This upright guides the slide of a small milling stand; heights are from its lower end, depths from its back, which is held against a foot 127 mm tall, whose top is at 69 mm, with 10-32 threads 11.4 mm either side of centre at 22 and 63 mm. The slide's 55° jaws, 7.5 mm deep, run on a plane 17.5 mm from the back, where the flanks are 43.1 mm apart, and a 17 mm pin head stands 0.2 mm out of the slide on the centreline. On an axis 3 mm from the back run a 9.5 mm feed screw, a nut 14.4 mm across from 69 mm upwards, and a lock lever with a 15.2 mm hub and a 6 mm arm that swings out behind; a collar, 19 mm across and 22 mm long with a wider flange, hangs from the top at 282 mm and has a 10-32 thread facing forward, 12.7 mm down. Drilling lifts the slide with 150 N, 56.5 mm ahead of the plane; 1,000 a year.

The drill's thrust bends this piece, so I make it of steel, milled from bright bar with ways and flanks ground. The flanks run 9 mm deep, 1.5 mm more than the jaws, to a neck 30.5 mm wide. Small lands of 0.8 mm blunt the dovetail's tips.

A round-bottomed channel, 16 mm wide, leaves 0.8 mm round the nut (0.5 mm at its lowest point, where the channel runs out) and 0.4 mm round the lever's hub. Chamfers of 2 mm along its mouth widen the arm's swing. It runs out at the height of the upper screws, so the bed is solid below them. At the top it opens to 19.05 mm as a seat for the collar, which a countersunk screw pulls in from the front.

The front is relieved by 0.4 mm over 28 mm, which clears the pin head and leaves two raised ways. The cap screws sit in counterbores 5.6 mm deep, below the ways. Their holes leave only 1.25 mm to the side of the neck, which I accept because the main load runs along the bed.

CAD program (FreeCAD, mm):

```python
"""Bed."""

from math import radians, tan
import FreeCAD as App
import Part
from FreeCAD import Vector

INCH = 25.4
NO10_CLEAR = 5.2
FLAT_HEAD_D = 10.4
FLAT_ANGLE = 82
BASE_H = 5 * INCH
BED_W, BED_T, BED_L, BED_Z = 42, 17.5, 282, 58
NECK_W, TIP_LAND, DOVETAIL, BED_CORNER_R = 30.5, 0.8, 55, 5
RELIEF_W, RELIEF_DEPTH = 28, 0.4
CHANNEL_W, CHANNEL_CHAMFER = 16, 2  # the chamfers let the locking lever swing
CHANNEL_END = BASE_H + 2 - BED_Z  # centre of its run-out: the bed is solid where it is bolted
SEAT_D = INCH * 3 / 4  # for the thrust collar
SCREW_Y = -3  # leadscrew axis, from the bed's back
BED_HOLES_X, BED_HOLES_Z = (-11.4, 11.4), (22, 63)
CBORE_D, CBORE_DEPTH = 8.3, 5.6
FLAT_SCREW_DROP, FLAT_SCREW_SUNK = 12.7, 0.1
SLOPE = tan(radians(DOVETAIL))
FLANK_X = BED_W / 2 + TIP_LAND / SLOPE  # where a flank meets the plane of the ways
FLANK_DEPTH = (FLANK_X - NECK_W / 2) * SLOPE
CSINK_D = FLAT_HEAD_D + 2 * FLAT_SCREW_SUNK * tan(radians(FLAT_ANGLE / 2))
BED_HOLES = [(x, z) for z in BED_HOLES_Z for x in BED_HOLES_X]
COLLAR_L = 22
Y_AXIS = Vector(0, 1, 0)


def bed_outline():
    box = Part.makeBox(BED_W, BED_T, BED_L, Vector(-BED_W / 2, -BED_T, 0))
    corners = [
        e for e in box.Edges
        if e.BoundBox.ZMin > BED_L - 0.1 and e.BoundBox.XLength < 0.1
    ]
    return box.makeFillet(BED_CORNER_R, corners)


def groove_in_bed(width, z, edge=0):
    """A round-bottomed groove from the bed's top down to z, where it runs out."""
    r = width / 2
    points = [Vector(0, SCREW_Y - r, z), Vector(0, 0, z), Vector(r + edge, 0, z)]
    if edge:
        points.append(Vector(r, -edge, z))
    points.append(Vector(r, SCREW_Y, z))
    arc = Part.makeCircle(r, Vector(0, SCREW_Y, z), Vector(0, 0, 1), 270, 360)
    half = Part.Face(Part.Wire(Part.makePolygon(points).Edges + [arc]))
    side = half.extrude(Vector(0, 0, BED_L - z))
    other_side = side.mirror(Vector(0, 0, 0), Vector(1, 0, 0))
    run_out = half.revolve(Vector(0, 0, z), Y_AXIS, 180)
    return side.fuse(other_side).fuse(run_out).removeSplitter()


right = [
    (RELIEF_W / 2, RELIEF_DEPTH - BED_T),
    (RELIEF_W / 2, -BED_T), (BED_W / 2, -BED_T), (BED_W / 2, TIP_LAND - BED_T),
    (NECK_W / 2, FLANK_DEPTH - BED_T), (NECK_W / 2, 0),
]
section = right + [(-x, y) for x, y in reversed(right)]
profile = Part.makePolygon([Vector(x, y, 0) for x, y in section + section[:1]])
bed = (
    Part.Face(profile)
    .extrude(Vector(0, 0, BED_L))
    .common(bed_outline())
    .cut(groove_in_bed(CHANNEL_W, CHANNEL_END, CHANNEL_CHAMFER))
    .cut(groove_in_bed(SEAT_D, BED_L - COLLAR_L))
)

for x, z in BED_HOLES:
    pos = Vector(x, -BED_T, z)
    bed = bed.cut(Part.makeCylinder(NO10_CLEAR / 2, BED_T, pos, Y_AXIS))
    bed = bed.cut(Part.makeCylinder(CBORE_D / 2, CBORE_DEPTH, pos, Y_AXIS))

pos = Vector(0, RELIEF_DEPTH - BED_T, BED_L - FLAT_SCREW_DROP)
csink_depth = CSINK_D / 2 / tan(radians(FLAT_ANGLE / 2))
bed = bed.cut(Part.makeCylinder(NO10_CLEAR / 2, BED_T, pos, Y_AXIS))
bed = bed.cut(Part.makeCone(CSINK_D / 2, 0, csink_depth, pos, Y_AXIS))

result = bed.removeSplitter()
Part.show(result)
```
